Needed: the piece between a helicopter's main gearbox and the control tower above it, round the turning mast. 15 a year. Heights are in mm from the top of the gearbox cover's boss.

- The boss is 104 mm across, with a 72 mm bore and six M6 threads on an 88 mm circle.
- In that bore lies ball bearing 6207. Its outer ring ends at -3 and must be held down against 4.7 kN: 3.1 kN of rotor lift, and 1.6 kN with which the gearbox's pinion pushes the mast's crown wheel upward at full power. Nothing may touch its inner ring or balls.
- The mast is 42 mm thick up to 11, then 35 mm. A 42 x 55 x 7 seal runs on the thick part, starting at 0.
- The tower has a 69.95 mm spigot whose lower end is at 106; it must stand in line with the bearing.
- A deck lies above 119.
- Warm oil below, outside air above.

Everything here is round and has to share one axis, so I turn it from 6061 bar.

A 71.92 mm spigot enters the boss and reaches the bearing's outer ring at -3. Its end is relieved inside 62 mm, up to -2, so only the outer ring is touched. The 4.7 kN press on about 710 mm², as the spigot's edges are broken and the ring's corner is rounded. That is 7 MPa, little for 6061, and pulls each of the six M6 screws with 780 N. A flange 104 mm across and 10 mm thick spreads that over the boss.

A spigot of just 3 mm wouldn't surely hold the ring: a 6207 may be 0.12 mm narrower than its 17 mm, and the boss's bore 0.2 mm deeper than its 20 mm, so the ring could rise by 0.32 mm. I therefore turn the spigot 3.5 mm long. It is faced off to suit each gearbox until the flange stands 0.02 to 0.05 mm off the boss before the screws are tightened, which takes a spigot of 3.37 mm at most, and its edges are broken again. Flange sealant fills that gap and keeps the oil in.

The seal sits in a 55 mm bore from 0 to 7, pushed in from above onto a lip with a 48 mm bore, which clears the mast by 3 mm.

Above it a 70 mm bore runs to the top at 118, 1 mm below the deck. The last 12 mm take the tower's spigot with 0.05 mm of play, which lines up the two mast bearings. The wall there is 3 mm, giving 76 mm outside and leaving room for the screw heads.

The model, in OpenSCAD:

```openscad
// Mast housing. Holds the lower bearing down against the lift, and centres the guide tower with the upper one

$fn = 192;
eps = 0.01;

DECK_Z = 940;
DECK_T = 6;
CAP_CIRCLE = 88;
LOWER_BEARING_Z = 795;
HOUSING_BORE = 70;
CLEAR_6 = 6.6;  // ISO 273

MAST_COLLAR = LOWER_BEARING_Z + 17;
BOSS_TOP = MAST_COLLAR + 3;
HOUSING_HIGH = DECK_Z - DECK_T - 1 - BOSS_TOP;
SPIGOT_STOCK = 0.5;  // faced off to suit each gearbox, until the flange stands 0.02 to 0.05 off the boss

function toward(a, b, distance) = a + (b - a) / norm(b - a) * distance;

// Both sides of a half section, as [radius, z] points. Each step is [diameter, z of its end].
function side(start, rows) = [
    for (i = [0 : len(rows) - 1])
        for (z = [i == 0 ? start : rows[i - 1][1], rows[i][1]])
            [rows[i][0] / 2, z]
];

function reversed(list) = [for (i = [len(list) - 1 : -1 : 0]) list[i]];

// Half section of a turned piece along z; its outer corners are broken by edge.
module stepped(start, outside, inside, edge = 0.5) {
    outline = concat(side(start, outside), reversed(side(start, inside)));
    n = len(outline);
    polygon([
        for (i = [0 : n - 1])
            let (
                a = outline[(i + n - 1) % n],
                b = outline[i],
                c = outline[(i + 1) % n],
                proud = cross(b - a, c - b) > 0
            )
            each proud ? [toward(b, a, edge), toward(b, c, edge)] : [b]
    ]);
}

module ring(d, count) {
    for (k = [0 : count - 1])
        rotate([0, 0, 360 * k / count])
            translate([d / 2, 0, 0])
                children();
}

difference() {
    rotate_extrude()
        stepped(MAST_COLLAR - BOSS_TOP - SPIGOT_STOCK,
                [[71.92, 0], [CAP_CIRCLE + 16, 10], [HOUSING_BORE + 6, HOUSING_HIGH]],
                [[62, -2], [48, 0], [55, 7], [HOUSING_BORE, HOUSING_HIGH]]);

    ring(CAP_CIRCLE, 6)
        translate([0, 0, -eps])
            cylinder(d = CLEAR_6, h = 10 + 2 * eps);
}
```
